- One eighth of the rim of a focusing wheel on opera glasses; the finger rolls on it.
- 12,000 a year.
- Datum: the wheel's axis and the middle plane of its rim.
- Hub: floor 16.8 mm in diameter, between flanges 5.8 mm apart and 18.8 mm in diameter. The segment is cemented on, with a 0.1 mm bond line.
- Neighbouring segments: eight round the ring, with 0.1 mm seams filled by the cement.
- Barrels on both sides come within 13.9 mm of the axis.
- Grip: up to 4 N at the rim in use. Worst case, 30 N at the rim, all on one segment.
- It should look like mother-of-pearl; natural shell is not available.
- Dry hands, indoor air.

At 12,000 a year a small mould pays, so the segment is moulded in pearlescent acrylic with its grip already in it, then buffed on the hub.

The back lies at 8.5 mm radius and the rim at 11.4 mm, which leaves at least 2.5 mm to the barrels. The width of 5.6 mm leaves 0.1 mm for cement at each flange. The face is crowned to R5, so the finger meets no sharp edge.

Six flutes of R0.6, 0.35 mm deep, run across the middle 3.7 mm of the crowned face at 6.5 degree steps. Being shallower than their radius, they have leaning walls. Even the outermost wall keeps about 10 degrees of draft when the piece leaves the mould straight outwards. No flute falls on a seam, where the edge would be thin.

30 N at the rim is 40 N at the bond, over 37 mm²: about 1.1 MPa.

The part in CadQuery (millimetres):

```python
"""Wheel segment."""

from math import pi, sin, sqrt, tan
import cadquery as cq

GLUE = 0.1  # bond line of cream-tinted flexible epoxy
SEAM = 0.1  # between neighbouring segments: filled by the cement, and buffed flush
WHEEL_R = 11.4
WHEEL_W = 5.6
WHEEL_CROWN_R = 5
WHEEL_SEGMENTS = 8
FLUTES, FLUTE_STEP, FLUTE_D, FLUTE_DEPTH = 6, 6.5, 1.2, 0.35
HUB_R = 8.4

inside = HUB_R + GLUE
edge = WHEEL_R - WHEEL_CROWN_R + sqrt(WHEEL_CROWN_R**2 - WHEEL_W**2 / 4)

# An upright face that bulges to the radius at half its height.
ring = (
    cq.Workplane("XZ")
    .moveTo(inside, -WHEEL_W / 2)
    .lineTo(edge, -WHEEL_W / 2)
    .threePointArc((WHEEL_R, 0), (edge, WHEEL_W / 2))
    .lineTo(inside, WHEEL_W / 2)
    .close()
    .revolve(360 / WHEEL_SEGMENTS, (0, 0, 0), (0, 1, 0))
    .rotate((0, 0, 0), (0, 0, 1), -180 / WHEEL_SEGMENTS)
)

# One of so many pieces of pearl round a ring, centred on +x, less the seams.
apex = SEAM / 2 / sin(pi / WHEEL_SEGMENTS)
half = WHEEL_R * tan(pi / WHEEL_SEGMENTS)
sector = (
    cq.Workplane("XY", origin=(0, 0, -WHEEL_W))
    .polyline([(apex, 0), (apex + WHEEL_R, -half), (apex + WHEEL_R, half)])
    .close()
    .extrude(2 * WHEEL_W)
)

flutes = (
    cq.Workplane("XY", origin=(0, 0, -WHEEL_W))
    .polarArray(
        WHEEL_R - FLUTE_DEPTH + FLUTE_D / 2,
        -FLUTE_STEP * (FLUTES - 1) / 2,
        FLUTE_STEP * (FLUTES - 1),
        FLUTES,
    )
    .circle(FLUTE_D / 2)
    .extrude(2 * WHEEL_W)
)

result = ring.intersect(sector.cut(flutes), clean=False)
```
